- Front body panel of a small patrol robot; it keeps rain off the frame behind it and carries two distance sensors.
- Datum: x forward from the wheels' middle, y across, z from the ground.
- Body surface in the middle: x 343 at z 100, 351 at z 213, leaning back above.
- Side panels meet it at y ±194 with a 1 mm seam.
- Windscreen: its outer face lies 3.2 mm under the body surface; it shows above z 236 in the middle, 240 at y ±146 and about 273 at the sides.
- Sensors: 19.7 mm bodies with 23 mm bezels at y ±155, z 200, looking straight ahead from x 344.
- Two bumper arms, 36 x 4.8 mm, pass through at y ±122, z 98 to 103. The bumper takes all impacts; its back is at x 357.
- A mounting strip is bonded inside from z 190 to 211.
- Outdoors, painted, 100 a year.

A curved panel almost 390 mm wide, at 100 a year, doesn't pay for an injection mould. ASA sheet is vacuum formed on a simple form, trimmed on a router and painted. The wall is 3 mm, so the windscreen lies behind it with 0.2 mm left for adhesive.

Everything must release forwards. The body falls away at the corners, but the sensors look straight ahead, so each gets a raised boss with an upright face about 28 mm across inside its rounded edge. Its flanks lean 7 mm in 24, about 16 degrees. The holes are 20 mm, under the 23 mm bezels.

Two sunk steps in the middle, 5.5 and 9 mm deep, have widely sloped sides for the same reason.

Slots of 46 x 11 mm let the bumper arms through with at least 3.5 mm free at each end. The top edge has a routed bevel 8 mm wide and 1.8 deep, which fades out before the side seams.

CAD program (build123d, mm):

```python
"""Nose."""

import functools
from build123d import *

SKIN = 3  # wall of the formed shells
SEAM = 1  # gap between two panels
SILL_Z, CREASE_Z = 75, 213
BODY_PLANS = [
    (65, -322, (-314, 156), (-282, 195), 203, (265, 198), (295, 174), (311, 136), 323),
    (100, -338, (-330, 172), (-299, 216), 224, (276, 219), (314, 197), (331, 152), 343),
    (CREASE_Z, -348, (-341, 180), (-324, 224), 235, (281, 229), (322, 205), (339, 158), 351),
    (470, -306, (-301, 138), (-290, 176), 186, (254, 181), (282, 160), (292, 130), 304)]
BODY_MITRES = [(0, 1.24), (0.35, 1), (0, 1.01), (0, 1.02)]  # each level's rise and set-back for 1 of wall
BODY_CORNER = 22
PANEL_SEAM_Y = 194  # the sides meet nose and tail here
WAIST = [(-360, 309), (-233, 315), (-135, 378), (-85, 378), (268, 309), (330, 258)]  # top edge of a side shell
NOSE_TOP = [(0, 236), (146, 240), (200, 277)]  # half of the nose's top edge: y, z
BEVEL_W, BEVEL_DEEP, BEVEL_FADE = 8, 1.8, 20  # bevel under the glazing; it fades out before the seam of side and nose
SIDE_BEVEL, NOSE_BEVEL = (-160, 306), 188  # its ends along x and y
NOSE_PANEL = [(84, 50), (84, 110), (72, 165), (77, 204)]  # half outlines of the two steps in the nose
NOSE_FLAP = [(70, 50), (63, 143)]
NOSE_STEPS = (5.5, 9)
SONAR_AT, SONAR_BOSS_D = (344, 155, 200), 34
BUMPER_Z, BUMPER_ARM_Y = 98, 122
END_HALF = PANEL_SEAM_Y - SEAM / 2
DOWN = (Align.CENTER, Align.CENTER, Align.MAX)
SIDE_VIEW = Plane((0, 0, 0), x_dir=(1, 0, 0), z_dir=(0, -1, 0))  # sketches in (x, z)
FRONT_VIEW = Plane.YZ  # sketches in (y, z)


def both_sides(half):
    """A half outline (across, up) with its mirror image."""
    return [*half, *((-a, b) for a, b in reversed(half) if a)]


def figure(points, radius=0.0, grow=0.0):
    """A polygon with rounded corners, grown all round."""
    if sum(a[0] * b[1] - a[1] * b[0] for a, b in zip(points, [*points[1:], points[0]])) < 0:
        points = points[::-1]
    with BuildSketch() as shape:
        Polygon(*points, align=None)
        if radius:
            fillet(shape.vertices(), radius)
        if grow:
            offset(amount=grow)
    return shape.sketch


def prism(view, shape, start=-450.0, end=450.0):
    """A sketch run square to its view."""
    with BuildPart() as solid:
        with BuildSketch(view.offset(start)):
            add(shape)
        extrude(amount=end - start)
    return solid.part


def block(x, y, z):
    """A box between pairs of coordinates."""
    with BuildPart() as solid:
        with Locations((min(x), min(y), min(z))):
            Box(abs(x[1] - x[0]), abs(y[1] - y[0]), abs(z[1] - z[0]), align=Align.MIN)
    return solid.part


def at(point, axis=(0, 0, 1), across=None):
    """The place at a point whose z runs along an axis and whose x runs across."""
    return Location(Plane(point, x_dir=across, z_dir=axis))


def seat(solid, start, way):
    """Where a line first meets a solid, and the outward normal there."""
    return min(solid.find_intersection_points(Axis(start, way)), key=lambda hit: (hit[0] - Vector(start)).length)


def plan(z, tail, sides, nose, corner, inset):
    """One level of a lofted body: bowed tail, flanks and nose with straight facets between."""
    tail_corner, rear, middle, *front = sides
    with BuildSketch(Plane.XY.offset(z)) as level:
        with BuildLine():
            for s in (1, -1):
                a, b, *c = [(x, s * y) for x, y in (tail_corner, rear, *front)]
                Line(a, b)
                ThreePointArc(b, (0, s * middle), c[0])
                if len(c) > 1:
                    Polyline(*c)
            for (x, y), tip in ((tail_corner, tail), (front[-1], nose)):
                ThreePointArc((x, -y), (tip, 0), (x, y))
        make_face()
        fillet(level.vertices(), corner)
        if inset:
            offset(amount=-inset)
    return level.sketch


@functools.cache
def skin(inset):
    with BuildPart() as body:
        loft([plan(z + inset * rise, tail, sides, nose, BODY_CORNER, inset * slant)
              for (z, tail, *sides, nose), (rise, slant) in zip(BODY_PLANS, BODY_MITRES)], ruled=True)
    return body.part


@functools.cache
def nose_form(inset):
    """The nose with its stepped panel and the two sensor bosses."""
    x, y, z = SONAR_AT
    with BuildPart() as boss:
        Cone(SONAR_BOSS_D / 2 + 7 - inset * 0.75, SONAR_BOSS_D / 2 - inset * 0.75, 24, align=DOWN)
        fillet(boss.edges().sort_by(Axis.Z)[-1], max(SKIN + 1 - inset, 0.5))
    with BuildPart() as body:
        add(skin(inset))
        lean = (BODY_PLANS[2][-1] - BODY_PLANS[1][-1]) / (CREASE_Z - BODY_PLANS[1][0])
        face = Plane((BODY_PLANS[2][-1] - lean * CREASE_Z, 0, 0), x_dir=(0, 1, 0), z_dir=(1, 0, -lean))
        for half, depth in ((NOSE_PANEL, NOSE_STEPS[0]), (NOSE_FLAP, NOSE_STEPS[1])):
            loft([face.offset(rise - depth - inset) * figure(both_sides(half), 8, inset * 0.36 + rise * 1.2) for rise in (0, 14)], ruled=True, mode=Mode.SUBTRACT)
        with Locations(*(at((x - inset, s * y, z), (1, 0, 0)) for s in (1, -1))):
            add(boss.part)
    return body.part


def bumper_slots():
    with BuildSketch() as slots:
        with Locations(*((s * BUMPER_ARM_Y, BUMPER_Z + 3.5) for s in (1, -1))):
            SlotOverall(46, 11)
    return slots.sketch


def nose_trim():
    with BuildSketch() as trim:
        add(figure([(200, SILL_Z), *both_sides(NOSE_TOP[::-1]), (-200, SILL_Z)]))
        add(bumper_slots(), mode=Mode.SUBTRACT)
        with Locations(*((s * SONAR_AT[1], SONAR_AT[2]) for s in (1, -1))):
            Circle(10, mode=Mode.SUBTRACT)
    return trim.sketch


def shell(form, view, trim, room, depth=0.0):
    """A sheet on a form, trimmed to an outline and to a box."""
    with BuildPart() as sheet:
        add(form(depth) & room)
        add(form(depth + SKIN), mode=Mode.SUBTRACT)
        add(prism(view, trim, -600, 600), mode=Mode.INTERSECT)
    return sheet.part


def bevel_wedges(front, steps=10):
    """What is routed off along each stretch of the nose's top edge, or of the left side's."""
    *edge, beyond = map(Vector, NOSE_TOP if front else [(SIDE_BEVEL[0], WAIST[2][1]), *WAIST[3:]])
    end, along, out = (NOSE_BEVEL, FRONT_VIEW.x_dir, FRONT_VIEW.z_dir) if front else (SIDE_BEVEL[1], SIDE_VIEW.x_dir, -SIDE_VIEW.z_dir)
    edge.append(edge[-1] + (beyond - edge[-1]) * (end - edge[-1].X) / (beyond.X - edge[-1].X))
    if front:
        edge[:0] = [Vector(-p.X, p.Y) for p in edge[:0:-1]]

    def section(p):
        lift = (BEVEL_DEEP + 0.2) * max(0, 1 - (end - abs(p.X)) / BEVEL_FADE) ** 2
        top, foot = (seat(skin(0), along * p.X + out * 500 + Vector(0, 0, p.Y - down), -out)[0] + out * (lift - deep) for down, deep in ((0, BEVEL_DEEP), (BEVEL_W, 0)))
        over = (top - foot) / 3
        return Wire.make_polygon([top + over, foot - over, top + over + out * 10])

    return [Solid.make_loft([section(a + (b - a) * k / steps) for k in range(steps + 1)]) for a, b in zip(edge, edge[1:])]


sheet = shell(nose_form, FRONT_VIEW, nose_trim(), block((240, 400), (-END_HALF, END_HALF), (0, 420)))
front = True

wedges = bevel_wedges(front)
with BuildPart() as panel:
    add(sheet)
    for wedge in wedges:
        add(wedge, mode=Mode.SUBTRACT)

result = panel.part
```
